The wet bay of a cleaning machine has a spill tray between its frame sills. Liquid that runs down the inside of the bay's front door or rear panel would leave over the sill. Design the piece that leads it into the tray; each of these two walls gets one.

1. Datum: the wall's inner face and the sill's top. The sill's inner edge lies 36.5 from the door and 38 from the rear panel; the tray begins there.
2. At the rear the piece meets the wall 11.5 above the sill. From 26 out, a valve hangs 8 above the sill.
3. The rear posts leave 494 clear along the wall.
4. It meets water, dilute ammonia and isopropanol, and carries only what runs down.
5. Both walls are 1.5 mm stainless sheet.
6. Fifty a year.

Water has to cross 38 mm of sill and still drop clear, so the lip reaches 48 from the wall, 10 past the rear sill's edge. It slopes down by 10 degrees, a fall of 8.5 over its reach. That keeps liquid moving. At the rear it also threads the gap: 26 out, the top has dropped 4.6 to about 6.9 above the sill, under the valve at 8, and the tip still ends above the sill's level.

A 10 mm flange below the fold lies flat on the wall for welding. From 11.5 it ends 1.5 above the sill. The upper edge is seal-welded, since any gap there would let the liquid run behind.

It is 1.5 mm 316L, the same gauge as the walls, laser cut and folded once. At 486 long it fits between the posts.

The model, in build123d:

```python
"""End drip lip."""

import math
from build123d import *

UP = (0, 0, 1)
SHEET = 1.5
LIP_FALL, LIP_FLANGE = 10, 10  # the wet bay's walls shed over the sills into the spill tray: degrees
END_LIP = (486, 48)


def both(size):
    return -size / 2, size / 2


def outline_of(points, plane=Plane.XY):
    """A polygon; a third number rounds that corner."""
    with BuildSketch(plane, mode=Mode.PRIVATE) as outline:
        Polygon(*[p[:2] for p in points], align=None)
        for x, y, radius in (p for p in points if len(p) == 3):
            fillet(outline.vertices().sort_by_distance((x, y, 0))[0], radius)
    return outline.sketch


def folded(plane, path, thickness, span):
    """Bent sheet between two heights over the plane. The metal lies left of the path; inside radius one thickness."""
    path = [Vector(*p) for p in path]
    lefts = [Vector(UP).cross(b - a).normalized() for a, b in zip(path, path[1:])]
    near, far = [], []
    for point, before, after in zip(path, [lefts[0], *lefts], [*lefts, lefts[-1]]):
        other, turn = point + (before + after) * (thickness / (1 + before.dot(after))), before.cross(after).Z
        radii = [(), ()] if abs(turn) < 1e-6 else [(2 * thickness,), (thickness,)][:: 1 if turn > 0 else -1]
        near.append((point.X, point.Y, *radii[0]))
        far.append((other.X, other.Y, *radii[1]))
    extrude(outline_of(near + far[::-1], plane.offset(min(span))), abs(span[1] - span[0]), dir=plane.z_dir)


def drip_lip(length, reach):
    """Seal-welded along its upper edge to the wall on z = 0; y is up from that edge, which lies 11.5 above the sill at the rear."""
    folded(Plane.YZ, [(-LIP_FLANGE, 0), (0, 0), (-reach * math.tan(math.radians(LIP_FALL)), reach)], SHEET, both(length))


with BuildPart() as lip:
    drip_lip(*END_LIP)

result = lip.part
```
